We need a cam under the rim of a robot's turret, so that a switch beside the base can tell the cell when the arm points into a guarded zone.

Datum: the swivel axis, with angles counted from the turret's forward direction, anticlockwise from above.
- The rim is 450 mm across and flat underneath. Inside it a cast boss, 392 across, stands 15 mm down. At its root a step, 3 mm high, is 396 across.
- Seven M6 threads lie on a 428 mm circle, at every 45° except 90°.
- At 90° a stop block, 106 mm wide, hangs from the rim and must stay clear. Its flat outer face lies 232.5 mm from the axis, so its corners reach a radius of 238.5.
- A fixed cover on the base begins 240 mm from the axis, and its top lies 10 mm below the rim.
- The turret makes a full turn, at up to 170° a second.
- The switch has a 20 mm roller that presses inward. It needs 8 mm of stroke, held for at least 10° of swing, centred on 42°.

Indoor hall with dust; only the roller's spring loads it. 400 a year.

The cam is a flat outline that repeats along its thickness, so it is laser cut from 8 mm S235 plate, drilled in a jig and painted. At 8 mm it passes 2 mm above the base's cover, over which the lobe reaches.

The ring runs from 400 to 452 mm across, which leaves 4 mm round the cast boss, 2 mm at its step, and a 26 mm band for the screws. A 110 mm gap clears the stop block by 2 mm at each end, so the ring is open, and seven M6x16 screws in 6.6 mm holes hold it, each with 8 mm of thread in the rim.

The stop block passes the switch too. With a lobe at a radius of 236 and the roller at rest on the ring's edge, at 226, the block would press the roller in by 6.5 mm at its middle and 12.5 mm at its corners, and the switch would report the zone when the arm is about 48° away from it. So the lobe stands out to a radius of 250, 24 mm beyond the ring, and the roller is set to rest at a radius of 241, level with the plate. The block passes it by 2.5 mm, and the lobe gives at least 9 mm of stroke. Its flat top is 54 mm long, which holds the switch for about 12°.

At full swing the lobe meets the roller at 0.7 m/s. Upright ends with 8 mm corners would make it climb at about 63°, which is too hard a blow even for a robust lever. The flanks therefore slope at 35° to the top, and run out into the ring. The roller starts up them at about 23°, and the climb steepens to 28° near the top, within the 30° at which roller switches are commonly rated for 1 m/s. Flanks at 40° would take it to 33°. All outer edges are broken by 0.5 mm.

The model, in CadQuery:

```python
"""Dog ring."""

import math
import cadquery as cq

EDGE_BREAK = 0.5
CLEARANCE = {3: 3.4, 4: 4.5, 5: 5.5, 6: 6.6, 8: 9, 10: 11, 12: 13.5, 16: 17.5, 20: 22}
STOP_R = 220
RIM_R, RING_T = 225, 8
BOSS_R = 196  # the cast boss under the rim
CAM_R, CAM_TOP, CAM_SLOPE, CAM_FOOT = 250, 54, 35, 45  # the lobe's flat top lies beyond the stop block's corners; its flanks run down into the ring
DOG_L = 106


def make_dog_ring():
    """The red ring under the turret's rim; its lobe is the cam for a cell's zone switch."""
    top, foot = CAM_TOP / 2, CAM_TOP / 2 + CAM_FOOT / math.tan(math.radians(CAM_SLOPE))
    lobe = (
        cq.Workplane("XY")
        .polyline([(0, -top), (0, top), (-CAM_FOOT, foot), (-CAM_FOOT, -foot)])
        .close()
        .extrude(RING_T)
        .faces("|Z")
        .edges()
        .chamfer(EDGE_BREAK)
        .translate((CAM_R, 0, 0))
        .rotate((0, 0, 0), (0, 0, 1), 42)
    )

    # for the stop block; it flares at both faces to break the edges of the ring's ends
    side = (DOG_L + 4) / 2
    flare = side + EDGE_BREAK
    gap = (
        cq.Workplane("XZ", origin=(0, STOP_R, 0))
        .polyline([
            (-flare, 0),
            (flare, 0),
            (side, EDGE_BREAK),
            (side, RING_T - EDGE_BREAK),
            (flare, RING_T),
            (-flare, RING_T),
            (-side, RING_T - EDGE_BREAK),
            (-side, EDGE_BREAK),
        ])
        .close()
        .extrude(40, both=True)
    )

    ring = (
        cq.Workplane(cq.Plane(origin=(0, 0, 0), xDir=(0, 1, 0), normal=(0, 0, 1)))
        .circle(RIM_R + 1)
        .circle(BOSS_R + 4)
        .extrude(RING_T)
        .faces("|Z")
        .edges()
        .chamfer(EDGE_BREAK)
        .cut(gap)
        .union(lobe)
    )

    screws = (
        cq.Workplane("XY")
        .polarArray(428 / 2, 135, 270, 7)  # the stop block stands in place of the eighth
        .circle(CLEARANCE[6] / 2)
        .extrude(RING_T)
    )
    return ring.cut(screws)


result = make_dog_ring()
```
